Design the pinion that turns the drive wheel of a driverless pallet stacker.

- It meshes with a ring gear of module 2.5, 112 teeth, 20° and 20 mm face width, at a centre distance of 170 mm.
- It sits on a reducer shaft of 20 mm with a 6 × 6 × 28 mm key. The shaft's shoulder is 18 mm above the ring gear's upper face. A washer and an M6 screw hold the pinion from below.
- Pinion and reducer are fitted as one, down through an 80 mm hole.
- Peak steering torque is 400 N m at the ring gear, in both directions, with frequent small corrections.
- The gears run open, lightly greased, above a warehouse floor.

A centre distance of 170 mm at module 2.5 leaves 24 teeth for the pinion. Its tips measure 65 mm, so it passes the 80 mm hole on its reducer.

At the peak the teeth carry 400 / 0.14 = 2.9 kN. Over the 20 mm of shared face that is 2,860 / (20 × 2.5 × 0.337) = 170 MPa at the root, reversing with each correction. That calls for heat-treated 42CrMo4, turned, broached and hobbed from bar with no hardening afterwards to distort it.

The teeth are 24 mm wide and overlap the ring gear by 2 mm at each end, so its full face stays in mesh. A 40 mm hub reaches up to the shaft's shoulder and makes the part 40 mm long, which gives the key its full length. The key then presses with 8.6 kN on 2.5 × 28 mm, or 122 MPa. The flanks are thinned for backlash.

The model, in CadQuery:

```python
"""Steering pinion."""

import math
import cadquery as cq

LEAD_IN = 0.5  # chamfer at the mouth of a close bore
MODULE = 2.5
PINION_TEETH = 24
BACKLASH = 0.15
PINION_W = 24
PINION_L = 40


def polar(radius, angle):
    return radius * math.cos(math.radians(angle)), radius * math.sin(math.radians(angle))


def spur(teeth):
    """The face of an involute gear of 20 degrees, with a tooth on +x."""
    pitch = MODULE * teeth / 2
    base, tip, root = pitch * math.cos(math.radians(20)), pitch + MODULE, pitch - 1.25 * MODULE
    involute = lambda r: math.tan(math.acos(base / r)) - math.acos(base / r)
    half = lambda r: math.degrees((math.pi * MODULE / 2 - BACKLASH) / (2 * pitch) + involute(pitch) - involute(max(r, base)))
    foot = max(base, root)
    at = lambda r, side, tooth: polar(r, 360 * tooth / teeth + side * half(r))
    outline = cq.Workplane("XY").moveTo(*at(root, -1, 0))
    for k in range(teeth):
        if k > 0:
            outline = outline.lineTo(*at(root, -1, k))
        if foot > root:
            outline = outline.lineTo(*at(foot, -1, k))
        outline = (
            outline.threePointArc(at((foot + tip) / 2, -1, k), at(tip, -1, k))
            .threePointArc(at(tip, 0, k), at(tip, 1, k))
            .threePointArc(at((foot + tip) / 2, 1, k), at(foot, 1, k))
        )
        if foot > root:
            outline = outline.lineTo(*at(root, 1, k))
    return outline.close()


hub = (
    cq.Workplane("XY", origin=(0, 0, PINION_W))
    .circle(40 / 2)
    .extrude(PINION_L - PINION_W)
    .faces(">Z")
    .edges()
    .chamfer(1)
)
keyway = cq.Workplane("XY").box(12.8, 6, PINION_L, centered=(False, True, False))  # DIN 6885 keyway

pinion = (
    spur(PINION_TEETH)
    .extrude(PINION_W)
    .union(hub)
    .cut(cq.Workplane("XY").circle(20 / 2).extrude(PINION_L))
    .faces(">Z")
    .edges(cq.selectors.RadiusNthSelector(0))
    .chamfer(LEAD_IN)
    .cut(keyway)
)

result = pinion
```
